- Closes the electronics box on a robot's deck, and is the floor on which a steel basket stands. It is lifted off, basket and all, to reach the computer.
- Datum: the middle of the box's opening; x along the robot, y across.
- Box top: 181 x 254 mm, its opening 154 x 210 mm. Six M4 threads at x -55, 0 and 55, y ±116. A foam gasket with 1 mm stop washers lies between.
- Basket: 5 mm wide cross ribs at x -85, -30, 25 and 80. Two of them, at -30 and 25, have M3 threads from below at y ±61. Lengthwise bars stand at y ±36, ±86 and ±139.5.
- The M4 screws go in from above, past these bars, and may not stand proud under a load.
- Load: a 5 kg object laid in by the arm.
- Rain and mud; 40 a year.

This lid is taken off by hand together with a steel basket, so I keep it light: 5052 sheet, 0.37 kg, where steel of the same size would weigh 1.1 kg. The alloy also stands the weather under its powder coat.

Thickness follows from the screws. A countersunk M4 head is 2.5 mm deep, so 3 mm sheet swallows it and nothing stands proud under the load. The ribs spread 5 kg over the width, so strength does not decide.

The sheet is 180 x 254 mm, half a millimetre inside the box at front and rear, with 2 mm corners. It covers the whole gasket.

The six screw holes fall in the basket's open cells, their middles 21 mm from the side of the nearest bar, so a key reaches them. Four 3.4 mm holes take the basket's screws from below, inside the box's opening, where their heads have room. There the gasket doesn't guard them, and rain creeps under the ribs into the holes, so each of these screws goes in with non-setting sealant under its head, which shuts the hole from below. Lid and basket come off as one, so opening the box leaves this seal alone. It is laser-cut flat, then countersunk.

The part in CadQuery (millimetres):

```python
"""Riser lid. Six screws, reached through the basket, lay computer and arm controller open

The riser is the electronics box. The middle of its opening, the brief's datum, lies here at x = 219.5, y = 0; z = 0 is the lid's underside.
"""

import cadquery as cq

CLEARANCE = {2: 2.4, 2.5: 2.7, 3: 3.4, 4: 4.5, 5: 5.5, 6: 6.6, 8: 9, 10: 11, 12: 13}
COVERS = {  # what closes an opening of the riser, from outside: its middle and the screws
    "Riser": {"at": 219.5, "screws": ((-55, 0, 55), (-116, 116))}}
RISER_X = (129, 310)
RISER_Y = 127
RISER_LID = 3
RIBS = [134.5 + k * 55 for k in range(4)]


def grid(xs, ys):
    return [(x, y) for x in xs for y in ys]


cover = COVERS["Riser"]
lid = (
    cq.Workplane("XY", origin=(cover["at"], 0, 0))
    .box(RISER_X[1] - RISER_X[0] - 1, 2 * RISER_Y, RISER_LID, centered=(True, True, False))
    .edges("|Z")
    .fillet(2)
    .faces(">Z")
    .workplane(origin=(cover["at"], 0, RISER_LID))
    .pushPoints(grid(*cover["screws"]))
    .cskHole(CLEARANCE[4], 2 * 1.12 * 4, 90)
    .faces(">Z")
    .workplane(origin=(0, 0, RISER_LID))
    .pushPoints(grid((RIBS[1], RIBS[2]), (-61, 61)))
    .hole(CLEARANCE[3])  # inside the gasket, so these screws have sealant under their heads
)

result = lid
```
